Wanted: the blade for the clockwise rotors (seen from above) of a 102 g toy quadcopter, two to a rotor and 800,000 a year. It pivots on a 2.0 mm pin, 5.9 mm from the rotor axis, in a gap of 2.2 mm between two hub plates, and has to swing 104 degrees forward and 90 degrees back past a hub collar 4.8 mm across. A pair must lift 0.25 N at about 7,200 rpm on some 2.0 mN m, and 0.42 N at 9,400 rpm, when each blade pulls on its pin with about 10.5 N. The body's side stands 55 mm from the rotor axis, and the blades will hit walls and furniture.

Hover power falls as the disc grows, so the blade uses most of the room: 45 mm from pin to tip, which makes a rotor of 102 mm. It is injection moulded in polypropylene, which bends in a knock where a stiffer plastic would crack.

The eye is flat, 1.9 mm thick, with a 2.2 mm hole, so it turns freely between the plates. The pull gives a mean stress of only 10.5/(2 x 1.7 x 1.9) = 1.6 MPa beside the hole. The root is narrow enough to swing past the collar.

From 3 to 14 mm out the blade twists up to 22 degrees of pitch, which eases to 12 degrees at the faster tip. The chord is about 12.5 mm at its widest and 7.2 mm at the tip. The section has a round nose and a 0.3 mm trailing edge, and stays full until near that edge so that the melt reaches it. Lift is to be tested.

CAD program (CadQuery, mm):

```python
"""Blade B. For the rotors that turn clockwise."""

import math
import cadquery as cq

PLAY = 0.2  # between mouldings that move on each other
BLADE_PIN_D = 2.0
BLADE_L, BLADE_TIP_W, BLADE_EYE_D, BLADE_EYE_T, BLADE_ROOT_W, BLADE_PAD_L = 45.0, 7.2, 5.6, 1.9, 5.4, 7.8
LEADING, TRAILING = (10.0, 15), (11.5, 22)  # where each edge is widest, and its angle from the eye
BLADE_TWIST = (3.0, 14.0)  # between these distances from the pin the flat root twists up to full pitch
BLADE_EDGES_T, BLADE_NOSE = (0.3, 0.2), 0.25  # the trailing edge and the parting's land on the round nose; the nose's share of the chord
BLADE_FULL = 6  # the power by which the section closes to its trailing edge: it stays full enough for the melt to reach that edge
BLADE_PITCH, BLADE_CAMBER, BLADE_T, BLADE_DROP = (22, 12), (1.5, 0.6), (1.2, 0.95), 1.0  # at full pitch and at the tip


def tan(degrees):
    return math.tan(math.radians(degrees))


def polar(radius, degrees):
    return radius * math.cos(math.radians(degrees)), radius * math.sin(math.radians(degrees))


def outline(corners, z=0):
    """The wire through corners (x, y, radius) at height z."""
    spots = [cq.Vector(x, y, z) for x, y, _ in corners]
    bends = []
    for before, spot, after, (*_, radius) in zip(spots[-1:] + spots, spots, spots[1:] + spots[:1], corners):
        a, b = (spot - before).normalized(), (after - spot).normalized()
        turn = math.atan2(a.cross(b).z, a.dot(b))
        lead, rise = radius * abs(math.tan(turn / 2)), radius * (1 / math.cos(turn / 2) - 1)
        bends.append((spot - a * lead, spot + (b - a).normalized() * rise, spot + b * lead) if radius else (spot,))
    edges = []
    for bend, following in zip(bends, bends[1:] + bends[:1]):
        edges += [cq.Edge.makeThreePointArc(*bend)] if len(bend) > 1 else []
        edges.append(cq.Edge.makeLine(bend[-1], following[0]))
    return cq.Wire.assembleEdges(edges)


def blade_plan():
    """The leading edge lies toward +y. The plan runs on past the root and the tip."""
    def edge(widest, angle, way):
        x, y = polar(BLADE_ROOT_W / 2, 90 + angle)
        half = y + (widest - x) * tan(angle)
        return (-1, way * (y - (1 + x) * tan(angle)), 0), (widest, way * half, 12), (BLADE_L + 5, way * (BLADE_TIP_W / 2 + (BLADE_TIP_W / 2 - half) * 5 / (BLADE_L - widest)), 0)

    return cq.Face.makeFromWires(outline([*edge(*TRAILING, -1), *edge(*LEADING, 1)[::-1]]))


def eased(x, start, full):
    share = min(max((x - start) / (full - start), 0), 1)
    return share * share * (3 - 2 * share)


def blade_rise(x, y):
    """The height of the blade's twisted, cambered mean surface."""
    grown, out = eased(x, *BLADE_TWIST), (x - BLADE_TWIST[1]) / (BLADE_L - BLADE_TWIST[1])
    pitch, camber = (root + (tip - root) * max(out, 0) for root, tip in (BLADE_PITCH, BLADE_CAMBER))
    half, middle = 8.2 - 3.2 * out, -1.0 + out
    return y * tan(grown * pitch) + grown * (camber * (0.3 - ((y - middle) / half) ** 2) - BLADE_DROP * x / BLADE_L)


def blade_section(x):
    """An aerofoil with a round nose and a thin trailing edge. It grows out of the flat root."""
    chord = cq.Edge.makeLine(cq.Vector(x, -20, 0), cq.Vector(x, 20, 0)).intersect(blade_plan()).BoundingBox()
    thick = BLADE_T[0] + (BLADE_T[1] - BLADE_T[0]) * max(x - BLADE_TWIST[1], 0) / (BLADE_L - BLADE_TWIST[1])
    (tail, land), foil = BLADE_EDGES_T, eased(x, BLADE_TWIST[0], LEADING[0])
    stations = [((1 - BLADE_NOSE) * share, tail + (thick - tail) * (1 - (1 - share) ** BLADE_FULL)) for share in (0, 0.06, 0.14, 0.26, 0.45, 0.7)]
    stations += [(1 - BLADE_NOSE + BLADE_NOSE * math.sin(math.radians(a)), land + (thick - land) * math.cos(math.radians(a))) for a in (0, 25, 45, 65, 90)]
    spots = [(chord.ymin + share * chord.ylen, thick + foil * (t - thick)) for share, t in stations]
    upper, lower = ([cq.Vector(x, y, blade_rise(x, y) + face * t / 2) for y, t in spots] for face in (1, -1))
    steps = [share + 0.1 * share**8 for share, _ in stations]
    return cq.Wire.assembleEdges([
        cq.Edge.makeSpline(upper, parameters=steps),
        cq.Edge.makeLine(upper[-1], lower[-1]),
        cq.Edge.makeSpline(lower, parameters=steps),
        cq.Edge.makeLine(lower[0], upper[0]),
    ])


def make_blade_a():
    """For the rotors that turn anticlockwise. Its pin's middle is the origin."""
    half = BLADE_TIP_W / 2 + 0.25
    tip = [(0.3, -12, 0), (BLADE_L - 12, -12, 0), (BLADE_L - 0.4, -half, 2.0), (BLADE_L + 0.2, half, 2.6), (BLADE_L - 12, 12, 0), (0.3, 12, 0)]
    pocket = [(3.2, -1.9, 0), (BLADE_PAD_L - 0.8, -1.9, 1.8), (BLADE_PAD_L - 0.8, 1.9, 1.8), (3.2, 1.9, 0)]
    foil = cq.Solid.makeLoft([blade_section(x) for x in range(0, int(BLADE_L) + 2, 2)])
    pad = (
        cq.Workplane("XY", origin=(0, 0, -BLADE_EYE_T / 2))
        .center((BLADE_PAD_L - BLADE_EYE_D / 2) / 2, 0)
        .slot2D(BLADE_PAD_L + BLADE_EYE_D / 2, BLADE_EYE_D - 0.02)
        .extrude(BLADE_EYE_T)
    )
    return (
        cq.Workplane(obj=foil)
        .intersect(cq.Workplane("XY").add(outline(tip, -8)).toPending().extrude(16))
        .union(pad)
        .cut(cq.Workplane("XY").add(outline(pocket, BLADE_EYE_T / 2 - 0.5)).toPending().extrude(2))
        .cut(cq.Workplane("XY").cylinder(2 * BLADE_EYE_T, (BLADE_PIN_D + PLAY) / 2))
    )


result = make_blade_a().mirror("XZ")
```
